At the tail of a small drone, a T-shaped radio antenna has to be held crosswise under an aluminium deck, where it survives knocks. The antenna is 52 mm long: a 1 mm wire, with 1.7 mm sleeves over the outer 11 mm at each end and a joint 2.4 mm thick in the middle 6 mm. Its axis lies 1.4 mm below the deck and 6.1 mm behind the line of two M2 screws, which are 20.2 mm apart and clamp the deck to the guard below. The deck ends 7.6 mm behind the screws. The guard leaves a 1.2 mm gap under the deck at those screws, up to 3 mm ahead of them, and its rear wall ends 3 mm behind them. The antenna's lead runs forward on the centre line through a notch in that wall, 2.4 mm wide and 2.7 mm deep below the deck. We need 5,000 a year, and the antenna should go in without tools.

The wire must be gripped without being crushed and should give way in a knock, so the holder is moulded in TPU.

Two ears 1.2 mm thick fill the gap at the screws, which clamp them between deck and guard. No extra fastener is needed. Behind the guard's wall a bar 5 mm deep joins the ears and carries two lugs reaching back.

Each lug has a slot 0.8 mm wide, open at the top. The 1 mm wire is pressed in and held by 0.2 mm of squeeze, and the deck then shuts the slots. The lugs stand 7.7 to 9.9 mm from the centre, where the wire is bare, between the middle joint and the sleeves. A notch in the bar lets the lead go forward.

The mould parts at the flat top face, and blades in the core form the slots. The lugs taper downward, so the piece draws freely.

The part in CadQuery (millimetres):

```python
"""Dipole holder. Clamped under the deck (here the plate) by the tail screws; the deck shuts its two slots.

The origin is the drone's: x to the right, y to the nose, z up. The deck's underside is at z = 25, the screws' line at y = -79.
"""

import cadquery as cq

PLATE_Z = 25
M2_CLEAR = 2.2
GRIP = 0.2
TAIL_SCREW = (10.1, -79)
DIPOLE_Y = -85.1
DIPOLE_Z = 23.6
DIPOLE_WIRE = 1
CLIP_EAR_T, CLIP_BAR, CLIP_LUG_X, CLIP_END = 1.2, (-83.6, -82.2), (7.7, 9.9), -88.8


def level(z):
    """The plane of (x, y) at height z."""
    return cq.Workplane("XY", origin=(0, 0, z))


def side(x):
    """The plane of (y, z) at x."""
    return cq.Workplane("YZ", origin=(x, 0, 0))


def dipole_slots():
    """The slots that grip the T antenna's wire, and the notch for its lead."""
    wire = DIPOLE_WIRE - GRIP
    slots = side(-14).center(DIPOLE_Y, DIPOLE_Z + 2).slot2D(4 + wire, wire, 90).extrude(28)
    notch = (
        level(DIPOLE_Z - 1.3)
        .moveTo(-1.2, DIPOLE_Y)
        .rect(2.4, -80 - DIPOLE_Y, centered=False)
        .extrude(3, taper=-3)
    )
    return slots.union(notch)


x, y = TAIL_SCREW
x0, x1 = CLIP_LUG_X

holder = (
    level(PLATE_Z)
    .moveTo(-12.4, CLIP_BAR[0])
    .rect(24.8, CLIP_BAR[1] - CLIP_BAR[0], centered=False)
    .extrude(-5, taper=1.5)
)

ear = (
    level(PLATE_Z)
    .moveTo(7.3, CLIP_BAR[1] - 0.5)
    .rect(5, y + 2.7 - (CLIP_BAR[1] - 0.5), centered=False)
    .extrude(-CLIP_EAR_T)
    .edges("|Z and >Y")
    .fillet(2)
)

lug_length = CLIP_BAR[0] + 0.5 - CLIP_END
lug = (
    level(PLATE_Z)
    .moveTo(x0, CLIP_END)
    .rect(x1 - x0, lug_length, centered=False)
    .workplane(offset=-5)
    .moveTo(x0 + 0.1, CLIP_END + 2)
    .rect(x1 - x0 - 0.2, lug_length - 2, centered=False)
    .loft(ruled=True)
)

for part in (ear, lug):
    holder = holder.union(part).union(part.mirror("YZ"))

screws = level(PLATE_Z).pushPoints([(x, y), (-x, y)]).circle(M2_CLEAR / 2).extrude(-CLIP_EAR_T)

result = holder.cut(dipole_slots()).cut(screws)
```
